This part carries 100 A from a swinging fuse holder to a cable lug. Measure from the holder's pivot axis. Two cams of 12 mm radius, centred 13 mm above and 4 mm behind the axis, close onto the contact from the front. They reach out to 19 mm on each side of the centreline, and each must be pressed with about 70 N, while a 14 mm wide band swings through between them, with a cable clamp on it that is 18.2 mm wide. The contact is fixed under a plate whose face lies 38 mm above the axis, by an M10 bolt 75 mm behind it and by two 3 mm rivets 37 mm behind it, 30 mm apart. The rivets also hold a 0.76 mm stainless spring leaf, which backs the contact where the cams press and lies inside its bend, with an inner radius of 3.5 mm. The lug's M10 stud stands 3.5 mm below the axis, on the back of a terminal plate whose face is 104.4 mm behind it. Outdoor air, years without movement.

Every joint in a current path is a place to corrode, so one strip serves as spring, conductor and lug pad. It is 1.9 mm thick and 39 mm wide, and it is stamped, formed and silver plated.

A slot 21 mm wide splits the front into two 9 mm fingers, one for each cam, and lets the band pass, with 1.4 mm to spare on each side of the cable clamp. Together they offer 34 mm², but only 22 mm² beside the rivet holes, which makes 4.5 A/mm² there at 100 A. They run 3 mm past the cams' centres.

The material follows from the rivet holes, where only 5.9 mm of each finger is left: 70 N × 24 mm / (5.9 × 1.9² / 6 mm³) is about 470 MPa, leaving out the leaf's small help. Hard copper gives way near 300 MPa. Mill-hardened beryllium copper of the high-conductivity grade stands it and still conducts well.

At the back the full width turns down behind the terminal plate, so the lug bears directly on the silvered strip. Both bolt holes are 11 mm.

The model, in CadQuery:

```python
"""Lower contact, drawn from the holder's pivot axis: x points down, z to the front. Pairs are (x, z)."""

from math import cos, radians, sin
import cadquery as cq


def turned(point, angle, about=(0, 0)):
    """A point given from `about`, after turning the way the holder opens."""
    c, s = cos(radians(angle)), sin(radians(angle))
    return about[0] + point[0] * c + point[1] * s, about[1] - point[0] * s + point[1] * c


SOCKET_X = 240
INSERT_T = 12
PADDLE_T = 9
PADDLE_X = PADDLE_T - INSERT_T / 2
BOLT_Z, BOLT_HOLE = 87, 11
BLADE_KNEE = 66
BLADE_L = 70
TILT = 20
BLADE_TIP = turned((0, BLADE_L), TILT, (0, BLADE_KNEE))
AXIS_Z = BLADE_TIP[1]
TOP = (-SOCKET_X - INSERT_T / 2, AXIS_Z + BOLT_Z)  # TOP and PIVOT are places in the whole product
PIVOT = (291, AXIS_Z + 162)
TERMINAL_T = 4.76
CORNER = 3
HINGE_X, HINGE_BOLT_Z = SOCKET_X + PADDLE_X - PIVOT[0], TOP[1] - PIVOT[1]
PLATE_T = 10
HINGE_FRONT = -18
NOTCH_W, NOTCH_L = 21, 26  # lets the band and its cable clamp pass
CAM = (-13, -4)
CAM_R = 12
FINGER_T = 1.9
LEAF_T = 0.76
LEAF_R = 3.5
FINGER_W = 9
FINGER_Y = (NOTCH_W + FINGER_W) / 2
FINGER_RIVET_Z = -37
FINGER_HOLE = 3.1
FINGER_X, FINGER_Z = HINGE_X + PLATE_T + FINGER_T / 2, CAM[1] - CAM_R - FINGER_T / 2
LOWER_STUD = (3.5, -102)
LOWER_PAD_Z = LOWER_STUD[1] - (TERMINAL_T + FINGER_T) / 2  # one strip from cams to lug: the hinge carries no current
FINGER_PATH = [(LOWER_STUD[0] + 14, LOWER_PAD_Z), (FINGER_X, LOWER_PAD_Z), (FINGER_X, FINGER_Z), (CAM[0] + 3, FINGER_Z)]


def strip(path, thick, radius, width):
    """A strip bent twice along a middle line, with `radius` inside the bends."""
    (lug_x, low), (back, _), (_, high), (tip_x, _) = path
    t = thick / 2
    return (
        cq.Workplane("XZ")
        .polyline([
            (lug_x, low - t), (back - t, low - t), (back - t, high + t), (tip_x, high + t),
            (tip_x, high - t), (back + t, high - t), (back + t, low + t), (lug_x, low + t),
        ])
        .close()
        .extrude(width / 2, both=True)
        .edges("|Y").edges(">>X[1]").fillet(radius)
        .edges("|Y").edges("<X").fillet(radius + thick)
    )


def fork(path, thick, radius):
    """A strip that ends in two fingers, one for each cam."""
    notch = (
        cq.Workplane("YZ")
        .center(0, HINGE_FRONT)
        .rect(NOTCH_W, 2 * NOTCH_L)
        .extrude(HINGE_X)
        .edges("|X").fillet(CORNER)
    )
    rivets = (
        cq.Workplane("YZ")
        .pushPoints([(-FINGER_Y, FINGER_RIVET_Z), (FINGER_Y, FINGER_RIVET_Z)])
        .circle(FINGER_HOLE / 2)
        .extrude(HINGE_X)
    )
    return (
        strip(path, thick, radius, NOTCH_W + 2 * FINGER_W)
        .cut(notch)
        .edges("|Z").edges(">>X[-2]").fillet(1)  # finger tips
        .edges("|Z").edges(">X").fillet(CORNER)  # lug end
        .cut(rivets)
    )


hinge_bolt = cq.Workplane("YZ").center(0, HINGE_BOLT_Z).circle(BOLT_HOLE / 2).extrude(HINGE_X)
stud = (
    cq.Workplane("XY", origin=(LOWER_STUD[0], 0, LOWER_PAD_Z))
    .circle(BOLT_HOLE / 2)
    .extrude(FINGER_T, both=True)
)

result = fork(FINGER_PATH, FINGER_T, LEAF_R + LEAF_T).cut(hinge_bolt).cut(stud)
```
